A robot vacuum's right wheel swings on an arm that is a gear case, open on its outer side. Design the cover that closes it.

Datum: the axle's centre in the plane of the case's rim; X forward, Z up, "out" away from the gears. Sizes in mm.
- The rim is a belt round circles of radius 26 at the axle, and 14.4 at X 19.8, Z 0 and at X 39.4, Z 24.2.
- The case has six bosses for 2.2 mm screws, which end 1.2 inside the rim: at X -10.8, Z -18.6; X 10.8, Z -18.6; X -18.6, Z 10.8; X 17, Z 25; X 46.1, Z 31.7; and, outside the belt, X 47.3, Z 4.8.
- Steel gear pins, 2 across, at X 19.8, Z 0 and X 29.6, Z 12.1, end 1.5 out. Their gears begin 0.3 and 3.3 inside the rim, and must not wander outward.
- The acetal axle gear ends in a stub 7.8 across, reaching 1.4 out. It turns at 90 rpm, needs a bearing here, and presses with up to 38 N at a stall.
- A spring hooks on at X 46, Z 25, 6 out, and pulls 12 N rearward and down.
- Surroundings: dust, hair, damp floors.
- Quantity: 30,000 a year.

The cover is a bearing and a spring anchor as well as a lid, so I choose PA6. It is tough, and acetal runs on it without a bush. It is injection moulded, 1.6 mm thick.

The axle's stub turns in an 8 mm bore, closed outside by 1 mm so that hair can't reach it. At a stall it bears 38 / (7.8 × 1.7) = 2.9 MPa. Two 2.04 mm holes steady the gear pins, and collars round them end 0.1 short of the gears.

The spring hooks on a peg, 4.1 mm thick at its root. The pull acts 4.4 mm from the cover's face: 12 × 4.4 = 53 N mm, or about 8 MPa. A head on the peg's front side, where the hook bears, keeps it on; this is the one undercut, and takes a side core.

Six 2.2 mm screws hold the cover. Two stand above and below the peg, so its pull goes into the case and doesn't bend the lid.

The part in FreeCAD (millimetres):

```python
"""Right arm cover, drawn as the left one and mirrored.

The origin is on the ground in the robot's middle: X forward, Y left, Z up.
The brief's datum lies at (0, -129.1, 33), and "out" is toward -Y.
"""

import FreeCAD as App
import Part
from FreeCAD import Vector
from math import acos, atan2, cos, degrees, dist, radians, sin, tan


def polar(radius, angle, origin=(0, 0)):
    return (origin[0] + radius * cos(radians(angle)), origin[1] + radius * sin(radians(angle)))


def bearing_of(a, b):
    return degrees(atan2(b[1] - a[1], b[0] - a[0]))


DRAFT = 0.6
CLEAR = {2.2: 2.5, 2.9: 3.2}
MODULE = 0.6
Z_PINION, Z_WHEEL, Z_OUTPUT = 12, 40, 54  # 50 : 1 in three stages
STAGE = MODULE * (Z_PINION + Z_WHEEL) / 2
LAST_STAGE = MODULE * (Z_PINION + Z_OUTPUT) / 2
CASE_WALL, CASE_DEPTH = 1.6, 11  # the gears' levels count from the plane of the case's rim, toward the motor
MOTOR_FACE = CASE_DEPTH + CASE_WALL
GEAR_LEVELS = (0, 0.3, 3.3, 7.7)  # output, second gear, first gear, pinion
GEAR_ROOM = 12.9
PIN_SLIP = 2.04


def train(first, second, third, origin=(0, 0)):
    """Centres of output, second gear, first gear and motor, from the direction of each stage."""
    gear_2 = polar(LAST_STAGE, first, origin)
    gear_1 = polar(STAGE, second, gear_2)
    return [origin, gear_2, gear_1, polar(STAGE, third, gear_1)]


TYRE_D = 66
TYRE_WIDTH = 16
TRACK = 215
AXLE = (0, TYRE_D / 2)
WHEEL_TRAIN = train(0, 51, 51, AXLE)
ARM_PIVOT = (49, 28)
ARM_FACE = TRACK / 2 + TYRE_WIDTH / 2 + 1  # Y of the motor's face
ARM_ZERO = ARM_FACE + MOTOR_FACE
ARM_END_R = 26
ARM_RIBS = ((160, 14.5), (100, 16))
ARM_EAR, ARM_NOSE = polar(10, ARM_RIBS[1][0], ARM_PIVOT), polar(10, 48, WHEEL_TRAIN[3])  # a screw on either side of the spring's peg hands its pull to the case
ARM_SCREWS = [polar(21.5, a, AXLE) for a in (240, 300, 150)] + [(17, 58), ARM_NOSE, ARM_EAR]
ARM_PEG = (46, 58)
SPRING_Y = 135.1
PEG_D = 4
PEG_HEAD, PEG_HEAD_REACH = (SPRING_Y + 0.6, SPRING_Y + 2), 1.6  # from Y to Y; it keeps the spring's hook on its peg


def disc(d, at, start, end, draft=DRAFT):
    """A round extrusion along Y, of diameter d at start and narrower toward end; a negative draft widens it."""
    base, run = Vector(at[0], start, at[1]), Vector(0, end - start, 0)
    if not draft:
        return Part.makeCylinder(d / 2, run.Length, base, run)
    return Part.makeCone(d / 2, d / 2 - run.Length * tan(radians(draft)), run.Length, base, run)


def discs(d, places, start, end, draft=DRAFT):
    return [disc(d, at, start, end, draft) for at in places]


def belt(circles, y):
    """A belt round circles (centre, radius), taken anticlockwise."""
    def point(radius, angle, at):
        x, z = polar(radius, angle, at)
        return Vector(x, y, z)

    sides = [bearing_of(a, b) - degrees(acos((ra - rb) / dist(a, b))) for (a, ra), (b, rb) in zip(circles, circles[1:] + circles[:1])]
    edges = []
    for k, (at, radius) in enumerate(circles):
        start, sweep, (after, after_radius) = sides[k - 1], (sides[k] - sides[k - 1]) % 360, circles[(k + 1) % len(circles)]
        edges.append(Part.Arc(*(point(radius, start + sweep * t, at) for t in (0, 0.5, 1))).toShape())
        edges.append(Part.LineSegment(point(radius, sides[k], at), point(after_radius, sides[k], after)).toShape())
    return Part.Wire(edges)


def hull(circles, start, end, draft=DRAFT):
    """An extrusion along Y, true to the belt round the circles at start and narrower toward end."""
    if not draft:
        return Part.Face(belt(circles, start)).extrude(Vector(0, end - start, 0))
    inset = abs(end - start) * tan(radians(draft))
    narrowed = [(at, radius - inset) for at, radius in circles]
    return Part.makeLoft([belt(circles, start), belt(narrowed, end)], True, True)


def arm_room(grow=0):
    return [(AXLE, ARM_END_R - 1.5 + grow), (WHEEL_TRAIN[1], GEAR_ROOM + grow), (WHEEL_TRAIN[3], GEAR_ROOM + grow)]


def peg_head(peg, way):
    """On the side of the peg where the spring's hook bears."""
    return hull([(peg, PEG_D / 2), ((peg[0] + way * PEG_HEAD_REACH, peg[1]), PEG_D / 2 - 0.1)], *PEG_HEAD, 0)


def make_left_arm_cover():
    y = lambda level: ARM_ZERO - level
    _, gear_2, gear_1, _ = WHEEL_TRAIN
    plate = hull(arm_room(1.4), ARM_ZERO, y(-CASE_WALL))
    pads = [hull([(ARM_EAR, 3.8), (gear_1, 12)], ARM_ZERO, y(-CASE_WALL))]
    pads += discs(5, (gear_2, gear_1), y(-CASE_WALL), y(-2.6), 3)
    pads.append(disc(11, AXLE, y(-CASE_WALL), y(-2.6), 3))
    pads.append(disc(5, gear_2, ARM_ZERO, y(GEAR_LEVELS[1] - 0.1), 0))
    pads.append(disc(5, gear_1, ARM_ZERO, y(GEAR_LEVELS[2] - 0.1), 1))
    pads.append(disc(11, AXLE, ARM_ZERO, y(0.3), 0))
    pads.append(disc(PEG_D, ARM_PEG, PEG_HEAD[0], y(-CASE_WALL), -DRAFT))
    pads.append(peg_head(ARM_PEG, 1))
    room = hull(arm_room(-0.3), ARM_ZERO, y(1.2), 0)
    pads += [boss.common(room) for boss in discs(6.6, ARM_SCREWS[:-1], ARM_ZERO, y(1.2), 0)]
    pads.append(disc(6.6, ARM_EAR, ARM_ZERO, y(1.2), 0))
    part = plate.multiFuse(pads).removeSplitter()

    pockets = discs(4.6, ARM_SCREWS, y(-CASE_WALL), y(-0.1), 0)
    pockets += discs(CLEAR[2.2], ARM_SCREWS, y(-0.1), y(1.2), 0)
    pockets += discs(PIN_SLIP, (gear_2, gear_1), y(GEAR_LEVELS[2]), y(-CASE_WALL), 0)
    # the pins' and the axle's holes also pass through the raised pads' undersides only
    pockets.append(disc(8, AXLE, y(0.3), y(-CASE_WALL), 0))
    return part.cut(pockets).removeSplitter()


result = make_left_arm_cover().mirror(Vector(0, 0, 0), Vector(0, 1, 0))
Part.show(result)
```
